- Encloses the top and both long sides of a mains supply box on a demonstration stand.
- Datum: middle of the box's underside; y lengthwise, z up.
- Chassis: 97.4 mm wide, 200 mm long, 99 mm high, with its own floor and end walls.
- Chassis threads, M3: on each side at (y, z) = (−91, 82), (−76, 9), (0, 9) and (91, 45); on top at y ±91.
- Inside: a 24 V supply of 50 W and 230 V wiring. A few watts of heat must leave without a fan.
- An earth lead from the chassis arrives under the top at x 25, y 50, for an M4 stud.
- Visitors touch the edges. The cover comes off for service.
- 25 a year.

With the end walls on the chassis, this can be a plain U with two bends. I cut it by laser from 1 mm DC01 steel and fold it to 100 x 100 x 200 mm. That leaves 0.3 mm beside the chassis on each side, so it drops on without scraping.

The ten screw holes are 3.8 mm for M3, which absorbs the error of two folds.

Each side has two rows of ten upright slots, 18 x 2 mm, about 7 cm² in all. That lets warm air out, while 2 mm keeps fingers away from mains parts.

A 4 mm hole in the top takes the pressed-in earth stud, and the powder coat is left off round it so that the joint meets bare steel. The sheet is too limp to tumble, so the outer rims and slots get a 0.2 mm edge break by brushing.

CAD program (CadQuery, mm):

```python
"""Box cover."""

import cadquery as cq

SIDES = (-1, 1)
EDGE_BREAK = 0.2  # on cut edges that a hand meets
BOX_W = 100
BOX_L = 200
BOX_H = 100
SHEET = 1
BEND_R = 1
COVER_HOLE = 3.8
LIP_SCREW = 9
SIDE_SCREWS = ((-BOX_L / 2 + LIP_SCREW, 82), (-76, LIP_SCREW), (0, LIP_SCREW), (BOX_L / 2 - LIP_SCREW, 45))
TOP_SCREWS = [s * (BOX_L / 2 - LIP_SCREW) for s in SIDES]
SIDE_VENTS, SIDE_VENT_Y, SIDE_VENT_PITCH, SIDE_VENT_W, SIDE_VENT_L, SIDE_VENT_Z = 10, 29, 5.4, 2, 18, (41, 79)
STUD_HOLE = 4
COVER_STUD = (25, 50)
BEND_OUT = BEND_R + SHEET


def block(width, height, radius):
    """A block as long as the box, standing on z = 0, with its long top edges rounded."""
    return (
        cq.Workplane("XY")
        .box(width, BOX_L, height, centered=(True, True, False))
        .edges("|Y and >Z")
        .fillet(radius)
    )


def top_holes():
    return (
        cq.Workplane("XY", origin=(0, 0, BOX_H))
        .pushPoints([(0, y) for y in TOP_SCREWS])
        .circle(COVER_HOLE / 2)
        .pushPoints([COVER_STUD])
        .circle(STUD_HOLE / 2)
        .extrude(-SHEET)
    )


def side_holes():
    vents = [
        (SIDE_VENT_Y + (i - (SIDE_VENTS - 1) / 2) * SIDE_VENT_PITCH, z)
        for z in SIDE_VENT_Z
        for i in range(SIDE_VENTS)
    ]
    return (
        cq.Workplane("YZ")
        .pushPoints(vents)
        .slot2D(SIDE_VENT_L, SIDE_VENT_W, 90)
        .pushPoints(SIDE_SCREWS)
        .circle(COVER_HOLE / 2)
        .extrude(BOX_W, both=True)
    )


# a box around the side vents, clear of the screw holes and the walls' outlines
vent_reach = SIDE_VENTS * SIDE_VENT_PITCH / 2
vent_area = cq.selectors.BoxSelector(
    (-BOX_W, SIDE_VENT_Y - vent_reach, SIDE_VENT_Z[0] - SIDE_VENT_L),
    (BOX_W, SIDE_VENT_Y + vent_reach, SIDE_VENT_Z[1] + SIDE_VENT_L),
)

cover = block(BOX_W, BOX_H, BEND_OUT).cut(block(BOX_W - 2 * SHEET, BOX_H - SHEET, BEND_R))
cover = cover.faces("|Y or <Z").edges().chamfer(EDGE_BREAK)
cover = cover.cut(side_holes())
cover = cover.faces("<X or >X").edges(vent_area).chamfer(EDGE_BREAK)
cover = cover.cut(top_holes())

result = cover
```
